The front corners of a robot's kicker frame need a post each, ten a year. Heights are above the floor. Behind the post stands a 10 mm side plate, flush with its outer face, with M5 threads in its front edge at 206.5, 218.5 and 247 mm; the lower two also hold a front bar. A pivot block is screwed down on the post's top at 297 mm, in line with the side plate. A 12 mm square cross bar joins the two posts at 33 mm. On the outer face sit a ball guide, held by two M4 screws at 120 and 130 mm, and a 20 mm long sleeve on an M6 screw at 234 mm. The guide can pass on a 200 N sideways knock from 68 mm ahead of the post. With the robot standing level, the carpet must stay 20 mm or more below.

A plain bar does this job, so it is sawn from 20 by 12 mm 6061 flat and drilled in a jig. It is 270 mm long, from the pivot block down to 27 mm above the carpet.

The sideways knock bends the post about its lowest side-plate screw: 200 N × 81.5 mm = 16 N m. With the screw hole taken out, that is about 35 MPa across the 20 mm width. The same knock twists it with 200 × 74 mm = 15 N m, about 22 MPa.

The side plate is only 10 mm thick and lies at the outer edge, so the front screws and the top thread stand 5 mm outside the post's middle. All cross holes go right through. One part therefore serves both corners, turned half round. The M4 and M6 holes are tapped right through the 20 mm width.

The model, in CadQuery:

```python
"""Upright. Its foot lies on z = 0, which is 27 mm above the floor; its outer face looks toward +x and its front toward -y."""

import cadquery as cq

PITCH = {3: 0.5, 4: 0.7, 5: 0.8, 6: 1, 8: 1.25}
CLEAR = {3: 3.4, 4: 4.5, 5: 5.5, 6: 6.6}
FRAME_X = 108
UPRIGHT, FRAME_Z, FRAME_TOP = (20, 12), 27, 297
CHEEK_T = 10
CHEEK_X = FRAME_X - CHEEK_T / 2
CHEEK_FRONT_Z = 247
BUMPER_Z = 200
BUMPER_H = 25
BUMPER_PAIR = 6
BUMPER_MID = BUMPER_Z + BUMPER_H / 2
BUMPER_ZS = (BUMPER_MID - BUMPER_PAIR, BUMPER_MID + BUMPER_PAIR)
FINGER_Z = 115
FINGER_T = 20
FINGER_PAIR = 5
FINGER_ZS = (FINGER_Z + FINGER_T / 2 - FINGER_PAIR, FINGER_Z + FINGER_T / 2 + FINGER_PAIR)
BAR = 12
STUD_Z = 234


def tapped(m, depth):
    """A blind thread, drilled three pitches deeper."""
    core, deep = round(m - PITCH[m], 1), depth + 3 * PITCH[m]
    return (
        cq.Workplane("XZ")
        .polyline(
            [
                (0, 0),
                (m / 2, 0),
                (m / 2, -depth),
                (core / 2, -depth),
                (core / 2, -deep),
                (0, -deep - 0.3 * core),
            ]
        )
        .close()
        .revolve(360, (0, 0), (0, 1))
    )


width, depth = UPRIGHT
line = CHEEK_X - FRAME_X + width / 2
front = cq.Workplane("XZ", origin=(0, -depth / 2, 0))
side = cq.Workplane("YZ", origin=(width / 2, 0, 0))

upright = (
    cq.Workplane("XY")
    .box(width, depth, FRAME_TOP - FRAME_Z, centered=(True, True, False))
    .cut(tapped(5, 14.5).translate((line, 0, FRAME_TOP - FRAME_Z)))
    .copyWorkplane(front)
    .pushPoints([(line, z - FRAME_Z) for z in (*BUMPER_ZS, CHEEK_FRONT_Z)])
    .hole(CLEAR[5])
)
for d, heights in ((CLEAR[5], [FRAME_Z + BAR / 2]), (4, FINGER_ZS), (6, [STUD_Z])):  # bottom bar, M4, M6
    upright = upright.copyWorkplane(side).pushPoints([(0, z - FRAME_Z) for z in heights]).hole(d)

result = upright
```
